A drone's battery slides into a cage below its body; this is the cage's right wall. Positions: x rearward from the aircraft's centre, z up from the ground.

- It hangs on a rail by M3 screws at x = -60, -20, 20 and 60, z = 101.5. The rail's flange is overhead at z = 105.
- Between rail and battery there is 2.5 mm.
- The cage floor, 2 mm thick with its underside at z = 29.5, has six tabs 3 mm wide from x = -58 at 25.5 mm pitch.
- The front wall, x = -68.5 to -66.5, has three such tabs at z = 42, 67 and 92.
- A 3 mm door pin turns at x = 82.5, z = 30; the shut door lies at x = 85.5.
- The 1.78 kg pack loads this wall with 26 N at 3 g, downward or fore and aft.
- Keep it light and let air reach the pack. 200 a year.

With 2.5 mm between pack and rail, the wall is a flat 2 mm sheet: 6061, laser-cut and anodised, 156.5 x 77.8 mm. Its top edge stays 0.2 mm below the rail's flange, so that it doesn't foul the flange while the holes are lined up. The pack's weight pulls the wall down, away from the flange, and the screws carry it.

Most of the middle is cut away for mass and air. A plain rectangular window would leave the fore-and-aft load to bending in the corners, so I leave a cross of 9 mm bars, which carries it in tension and compression. Strips about 11 mm high remain above and below for the screws and tabs.

The tab slots are 2.2 mm wide with round ends. Their straight part is 3 mm long, so a square-cornered tab fits without filing, and there is room for adhesive.

The door pin turns in a 3.3 mm hole. The corner is rounded about it to 3 mm, which leaves 1.35 mm of metal.

The part in FreeCAD (millimetres):

```python
"""Right cage side, drawn lying: x as on the aircraft, y up from the middle of the cross at 68 above the ground, z inward from the rail."""

import math
import FreeCAD as App
import Part
from FreeCAD import Vector

SHEET = 2
M3_CLEAR = 3.4
RAIL_Z = 101.5  # the row of holes
CAGE_SCREWS = (-60, -20, 20, 60)
CAGE_FRONT, CAGE_REAR, CAGE_BOTTOM, CAGE_TOP = -71, 85.5, 27, 104.8
CAGE_FLOOR_Z, CAGE_WALL_X = 29.5, -68.5
CROSS_X, CROSS_Z, CROSS_SLOPE, CROSS_BAR = 7.5, 68, 0.5, 9
WINDOW_L, WINDOW_BOTTOM, WINDOW_TOP = 125, 38, 93.5
TAB_W, TAB_SLOT = 3, 2.2
FLOOR_TABS = [-58 + 25.5 * k for k in range(6)]
WALL_TABS = (42, 67, 92)
HINGE_X = 82.5
HINGE_Z = 30
HINGE_R = 3
HINGE_PIN = 3


def rounded(corners):
    """A sheet with an outline through (x, y, radius)."""
    points = [Vector(x, y, 0) for x, y, radius in corners]
    arcs = []
    for i, (x, y, radius) in enumerate(corners):
        corner = points[i]
        back = (points[i - 1] - corner).normalize()
        ahead = (points[(i + 1) % len(points)] - corner).normalize()
        half_angle = back.getAngle(ahead) / 2
        reach = radius / math.tan(half_angle)
        inward = (back + ahead).normalize()
        middle = corner + inward * (radius / math.sin(half_angle) - radius)
        arcs.append((corner + back * reach, middle, corner + ahead * reach))
    edges = []
    for i, arc in enumerate(arcs):
        edges.append(Part.Arc(*arc).toShape())
        edges.append(Part.LineSegment(arc[2], arcs[(i + 1) % len(arcs)][0]).toShape())
    return Part.Face(Part.Wire(edges)).extrude(Vector(0, 0, SHEET))


def slot(x, y, rotation=0):
    """A tab slot around (x, y)."""
    w, r = TAB_W / 2, TAB_SLOT / 2
    outline = Part.Wire([
        Part.LineSegment(Vector(-w, -r, 0), Vector(w, -r, 0)).toShape(),
        Part.Arc(Vector(w, -r, 0), Vector(w + r, 0, 0), Vector(w, r, 0)).toShape(),
        Part.LineSegment(Vector(w, r, 0), Vector(-w, r, 0)).toShape(),
        Part.Arc(Vector(-w, r, 0), Vector(-w - r, 0, 0), Vector(-w, -r, 0)).toShape(),
    ])
    solid = Part.Face(outline).extrude(Vector(0, 0, SHEET))
    solid.Placement = App.Placement(Vector(x, y, 0), App.Rotation(Vector(0, 0, 1), rotation))
    return solid


bottom, top, half = CAGE_BOTTOM - CROSS_Z, CAGE_TOP - CROSS_Z, WINDOW_L / 2
tip = CROSS_BAR / 2 * math.hypot(1, CROSS_SLOPE)

plate = rounded([(CAGE_FRONT, top, 1), (CAGE_FRONT, bottom, 2), (CAGE_REAR, bottom, HINGE_R - 0.01), (CAGE_REAR, top, 1)])

cuts = []
for way, edge in ((1, WINDOW_TOP - CROSS_Z), (-1, WINDOW_BOTTOM - CROSS_Z)):
    base, rise = (abs(edge) - tip) / CROSS_SLOPE, half * CROSS_SLOPE - tip
    cuts.append(rounded([(CROSS_X, way * tip, 2), (CROSS_X - base, edge, 1.5), (CROSS_X + base, edge, 1.5)]))
    cuts.append(rounded([(CROSS_X + way * tip / CROSS_SLOPE, 0, 2), (CROSS_X + way * half, -rise, 2), (CROSS_X + way * half, rise, 2)]))
for x in FLOOR_TABS:
    cuts.append(slot(x, CAGE_FLOOR_Z + SHEET / 2 - CROSS_Z))
for z in WALL_TABS:
    cuts.append(slot(CAGE_WALL_X + SHEET / 2, z - CROSS_Z, rotation=90))
for x in CAGE_SCREWS:
    cuts.append(Part.makeCylinder(M3_CLEAR / 2, SHEET, Vector(x, RAIL_Z - CROSS_Z, 0)))
cuts.append(Part.makeCylinder(HINGE_PIN / 2 + 0.15, SHEET, Vector(HINGE_X, HINGE_Z - CROSS_Z, 0)))

result = plate.cut(cuts)
Part.show(result)
```
